A cover on the outer side of a robot's track has to keep stones and fingers out of the upper part of the suspension, let hose water through, and leave the wheels' axle screws within reach. Measured backward from the first road wheel's axle and up from the ground, the 135 mm wheels stand at 0, 281, 485 and 723 mm, 95.5 mm high; a return roller's axle is at 588 and 272 mm; pairs of M5 threads, 24 mm apart lengthwise, are centred at 15 and 728 mm (228 high) and at 149 and 653 mm (156 high), on welded brackets that scatter by a few millimetres. It must stay below 290 mm and between the idler's axle at -140 mm and the sprocket's hub at 843 mm. Left and right together, the need is 300 a year.

A flat 2 mm sheet of DC01 is enough for a guard on four brackets. Laser cutting makes the outline and all openings in one pass, and one blank serves both sides of the robot.

Scallops of 80 mm radius over the four wheels leave the axle screws open and let mud fall out, while the tongues between them reach down to 115 mm. The top edge dips to 243 mm under the roller's axle, so its screw can be reached as well. But a hand fits over this edge, which lies 21 to 79 mm under the track's upper run, and can be drawn in where the track meets the roller. There the plate fails to keep fingers out, and below 290 mm it can't close the gap: even an edge at that height would leave 32 mm open at the roller. A 40 mm sign that warns of crushed hands is therefore stuck on the coated outer face just behind the roller, between the last upright slot and the rear screws, and nobody may reach in until the battery's isolator is off. But a sign stops no hand. The lead engineer has to decide, before the plate is made, whether a guard may rise above 290 mm outside the track's edge, or whether the robot goes out with this gap and its sign.

Hose water passes through 29 upright slots, 6 mm wide and 36 mm high, and four lying ones of 4 mm; a finger doesn't fit. The screw holes are round and 12 mm wide, which gives an M5 screw 3.5 mm every way for the brackets' scatter. Slots of 12 × 6 mm would leave it only 0.5 mm up and down, too little for brackets that scatter by a few millimetres. Washers of 20 mm under the screws' heads cover the holes even when a screw stands at the edge of its hole; with washers 1.2 mm thick, M5 × 8 screws reach 4.8 mm into the brackets' threads. There are also three 10 mm holes and a ring of two curved slots near the front. Edges are brushed before powder coating, so that it holds on them.

The part in FreeCAD (millimetres), without its stuck-on sign:

```python
"""Side plate. Drawn flat: x runs backward along the robot, from 405 mm behind the first road wheel's axle,
and y runs up from the ground. Names with Y and Z hold these two."""

import FreeCAD as App
import Part
from FreeCAD import Vector
import math

PANEL_T = 2
EDGE_BREAK = 0.3  # brushed onto the cut edges of outside pieces that are too large for the tumbler
ROAD_Y = (-405, -124, 80, 318)
SIDE_PLATE = [(-500, 150), (-500, 232), (-390, 280), (-125, 276), (104, 268), (150, 243), (205, 243), (240, 268), (345, 268), (395, 255), (400, 160)]
SCALLOP_R, SCALLOP_Z, SCALLOP_TIP_Z, SCALLOP_TIP_R = 80, 82, 115, 22
UPPER_BRACKET, LOWER_BRACKET = (228, (-390, 323)), (156, (-256, 248))
BRACKET_SCREWS = 24
LOUVRE, LOUVRE_PITCH, LOUVRE_FIRST, LOUVRE_COUNT, LOUVRE_Z = (6, 36), 20, -330, 29, 212
GRILLE, GRILLE_AT, GRILLE_PITCH = (36, 4), (-22, 166), 9
SIDE_HOLES, SIDE_HOLE_D, SIDE_HOLE_Z = (-256, -22, 205), 10, 134
TOOL_PORT_AT, TOOL_PORT_R, TOOL_PORT_W = (-462, 200), 20, 5


def break_edges(part, size):
    """Chamfers a sheet's outline and openings on both faces, but for small holes and reliefs.
    A size of 0 leaves it as it comes off the laser."""
    if not size:
        return part
    edges = [e for e in part.Edges
             if e.BoundBox.ZLength < PANEL_T / 2 and e.Length > (30 if len(e.Vertexes) == 1 else 5)]
    return part.makeChamfer(size, edges)


def sheet(edges):
    """Closed profile, extruded to the panel's thickness."""
    return Part.Face(Part.Wire(edges)).extrude(Vector(0, 0, PANEL_T))


def rounded_polygon(corners):
    """Edges of a polygon from (x, y, corner radius); a radius of 0 keeps the corner sharp."""
    points = [Vector(x, y, 0) for x, y, r in corners]
    bends = []
    for i, p in enumerate(points):
        r = corners[i][2]
        if not r:
            bends.append((p, None, p))
            continue
        u = (points[i - 1] - p).normalize()
        v = (points[(i + 1) % len(points)] - p).normalize()
        half = u.getAngle(v) / 2
        setback = r / math.tan(half)
        middle = p + (u + v).normalize() * (r / math.sin(half) - r)
        bends.append((p + u * setback, middle, p + v * setback))
    edges = []
    for i, (start, middle, end) in enumerate(bends):
        edges.append(Part.LineSegment(bends[i - 1][2], start).toShape())
        if middle is not None:
            edges.append(Part.Arc(start, middle, end).toShape())
    return edges


def slot(x, y, length, width, angle=0):
    """Straight slot with round ends, by its overall length."""
    h, r = (length - width) / 2, width / 2
    a, b, c, d = Vector(-h, -r, 0), Vector(h, -r, 0), Vector(h, r, 0), Vector(-h, r, 0)
    s = sheet([
        Part.LineSegment(a, b).toShape(),
        Part.Arc(b, Vector(h + r, 0, 0), c).toShape(),
        Part.LineSegment(c, d).toShape(),
        Part.Arc(d, Vector(-h - r, 0, 0), a).toShape(),
    ])
    s.rotate(Vector(0, 0, 0), Vector(0, 0, 1), angle)
    s.translate(Vector(x, y, 0))
    return s


def polar(radius, angle):
    return Vector(radius * math.cos(math.radians(angle)), radius * math.sin(math.radians(angle)), 0)


def arc_slot(x, y, radius, start, end, width):
    """Slot with round ends along an arc about (x, y)."""
    r = width / 2
    middle = (start + end) / 2
    a, b = polar(radius + r, start), polar(radius + r, end)
    c, d = polar(radius - r, end), polar(radius - r, start)
    s = sheet([
        Part.Arc(a, polar(radius + r, middle), b).toShape(),
        Part.Arc(b, polar(radius, end) + polar(r, end + 90), c).toShape(),
        Part.Arc(c, polar(radius - r, middle), d).toShape(),
        Part.Arc(d, polar(radius, start) + polar(r, start - 90), a).toShape(),
    ])
    s.translate(Vector(x, y, 0))
    return s


SIDE_SCREWS = [(y + side * BRACKET_SCREWS / 2, z) for z, places in (UPPER_BRACKET, LOWER_BRACKET) for y in places for side in (-1, 1)]

first, last = SIDE_PLATE[0], SIDE_PLATE[-1]
corners = [(y, z, 10) for y, z in reversed(SIDE_PLATE)]
corners += [
    (first[0] + 25, first[1], 0),
    (ROAD_Y[0], SCALLOP_TIP_Z, 0),
    (ROAD_Y[3], SCALLOP_TIP_Z, 0),
    (last[0] - 40, last[1] - 15, 0),
]
part = sheet(rounded_polygon(corners))

# Scallops over the road wheels, with rounded tips between them
part = part.cut([Part.makeCylinder(SCALLOP_R, PANEL_T + 2, Vector(y, SCALLOP_Z, -1)) for y in ROAD_Y])
tips = [e for e in part.Edges
        if e.BoundBox.ZLength > PANEL_T / 2 and abs(e.CenterOfMass.y - SCALLOP_TIP_Z) < 0.01]
part = part.makeFillet(SCALLOP_TIP_R, tips)

openings = [slot(LOUVRE_FIRST + k * LOUVRE_PITCH, LOUVRE_Z, LOUVRE[1], LOUVRE[0], 90) for k in range(LOUVRE_COUNT)]
openings += [slot(GRILLE_AT[0], GRILLE_AT[1] + (k - 1.5) * GRILLE_PITCH, *GRILLE) for k in range(4)]
openings += [Part.makeCylinder(SIDE_HOLE_D / 2, PANEL_T + 2, Vector(y, SIDE_HOLE_Z, -1)) for y in SIDE_HOLES]
# M5, wide for the welded brackets' scatter; 20 mm washers cover them
openings += [Part.makeCylinder(12 / 2, PANEL_T + 2, Vector(y, z, -1)) for y, z in SIDE_SCREWS]
for start in (20, 200):
    openings.append(arc_slot(*TOOL_PORT_AT, TOOL_PORT_R, start, start + 140, TOOL_PORT_W))
part = part.cut(openings)

result = break_edges(part, EDGE_BREAK)
Part.show(result)
```
